The gas manifold of a cooking range is a square steel tube lying across the front, behind the control panel. Both its ends must be closed, and the same part should hold it to the frame. The datum is the tube's axis at its end face, in mm.

- Tube: 30 square outside, wall 2, mild steel.
- Gas at 30 mbar; the joint must be tight for good.
- Frame: a vertical sheet, parallel to the tube, with its front face 21 behind the axis. An M4 nut sits in it 12 beyond the tube's end, at axis height.
- The manifold goes in from the front, and its screws must be reached from there with a straight driver.
- It carries half the weight of the tube and all that hangs on it, about 15 N, and the cook's pushes on the knobs towards the frame.
- Up to about 100 °C, with some steam.
- Two per range, 2,000 a year; one design for both ends.

Closing and mounting go into one L-shaped piece of 2 mm mild steel S235. It matches the tube's wall and welds to it without trouble. It is laser-cut, folded once, and painted after welding.

The closing plate is 28 mm high on a 30 mm tube. That leaves a 1 mm step along the top, bottom and front, where the weld bead can lie. At the rear the plate runs on past the tube to the frame, 21 mm behind the axis, and turns outward into a foot.

The foot lies flat on the frame, so the sheet takes the thrust when a knob is pushed. Its 4.5 mm hole is 12 mm beyond the tube's end, where a driver from the front passes clear of the manifold.

The piece is symmetrical about its mid-height. Turned over, it fits the other end, so no left and right versions are needed.

CAD program (OpenSCAD, mm):

```openscad
// Manifold cap.

$fn = 96;

CLEAR = 4.5;
TAP_Y = -41;  // front of the gas taps on the tube; this and GAS_Y count from the frame's front face
TAP_PIPE = 20;
MANIFOLD = 30;
MANIFOLD_WALL = 2;
GAS_Y = TAP_Y + TAP_PIPE;
MANIFOLD_SCREW = 12;

t = MANIFOLD_WALL;
half = (MANIFOLD - MANIFOLD_WALL) / 2;
foot = -GAS_Y - MANIFOLD_WALL;

eps = 0.01;

// Points of an arc about c, from angle a to angle b
function arc(c, r, a, b, n = $fn / 4) =
    [for (i = [0 : n]) let (w = a + (b - a) * i / n) c + r * [cos(w), sin(w)]];

// The section of a folded sheet, inside radius t
module cap() {
    bend = [2 * t, foot - t];
    linear_extrude(height = 2 * half, center = true)
        polygon(concat(
            [[t, -half]],
            arc(bend, t, 180, 90),
            [[MANIFOLD_SCREW + 8, foot], [MANIFOLD_SCREW + 8, foot + t]],
            arc(bend, 2 * t, 90, 180),
            [[0, -half]]
        ));
}

module screw_hole() {
    translate([MANIFOLD_SCREW, foot - eps, 0])
        rotate([-90, 0, 0])
            cylinder(d = CLEAR, h = t + 2 * eps);
}

difference() {
    cap();
    screw_hole();
}
```
